Between neighbouring ports of a four-port SFP+ cage stands a wall that guides the modules and earths the cage. There are three in each cage, 240,000 a year.

Heights are from the underside of the cage's floor, lengths from its mouth.
- Ports are 14 wide at a pitch of 14.25.
- Floor: top at 0.25, slots 0.4 x 1.8 at 23, 29 and 35; it ends at 37.5.
- Roof: from 9.2 to 9.45, slots 0.4 x 3.2 at 18, 30 and 42, with 2 mm free above.
- Rear wall: inner face at 48.55.
- Circuit board: top at -0.3, 1.6 thick, plated 1.0 holes at 23, 29, 35 and 44, with 3 mm free beneath.

The wall is welded to floor and roof. The finished cage is pressed into the board without solder and must stand at the right height by itself.

The pitch leaves 0.25 mm for this wall, so it is a flat blank of 304 stainless strip in that thickness. At 240,000 a year a piece without bends, straight from a progressive die, is the cheapest form. Nickel plating comes after the cage is welded.

The blank is 48.3 long and 8.95 high, which leaves 0.25 to the rear wall. Three rounded tabs, 3 wide, pass through the roof and stand 0.6 proud, where a laser spot can melt them to it.

Four pins hold it in the board. Each is 1.1 wide for a 1.0 hole, with a slot 1.4 x 0.3 at the middle of the board's thickness, so that its two halves close as it goes in. The tip is tapered and comes out 0.6 below the board. Above each pin a shoulder 1.6 wide lands on the board, the front three through the floor's slots. That sets the height without a gauge.

The model, in OpenSCAD:

```openscad
// Cage divider.

$fn = 96;

PORT_H = 8.95;
CAGE_L = 48.8;
CAGE_T = 0.25;
CAGE_H = PORT_H + 2 * CAGE_T;
PIN_Y = [23, 29, 35, 44];
PIN_W = 1.1;
PIN_L = 2.2;
PIN_EYE = [1.4, 0.3];
CAGE_LIFT = 0.3;
PIN_SHOULDER = 1.6;
TAB_Y = [18, 30, 42];
TAB_W = 3;
BOARD_T = 1.6;
eps = 0.01;

module pin_eye() {
    reach = (PIN_EYE[0] - PIN_EYE[1]) / 2;
    hull()
        for (s = [-1, 1])
            translate([0, s * reach])
                circle(d = PIN_EYE[1]);
}

module cage_pin(y) {
    half = PIN_W / 2;
    shoulder = PIN_SHOULDER / 2;
    top = CAGE_LIFT + CAGE_T + eps; // runs into the plate
    translate([y, -CAGE_LIFT])
        difference() {
            polygon([
                [-shoulder, top], [-shoulder, 0],
                [-half, 0], [-half, 0.5 - PIN_L], [-half / 2, -PIN_L],
                [half / 2, -PIN_L], [half, 0.5 - PIN_L], [half, 0],
                [shoulder, 0], [shoulder, top]
            ]);
            translate([0, -BOARD_T / 2])
                pin_eye();
        }
}

module tabs() {
    for (y = TAB_Y)
        translate([y, CAGE_H])
            offset(r = 0.3)
                offset(delta = -0.3)
                    square([TAB_W, 1.2], center = true);
}

module divider() {
    rotate([90, 0, 90])
        linear_extrude(height = CAGE_T, center = true)
            union() {
                translate([0, CAGE_T])
                    square([CAGE_L - 2 * CAGE_T, PORT_H]);
                tabs();
                for (y = PIN_Y)
                    cage_pin(y);
            }
}

divider();
```
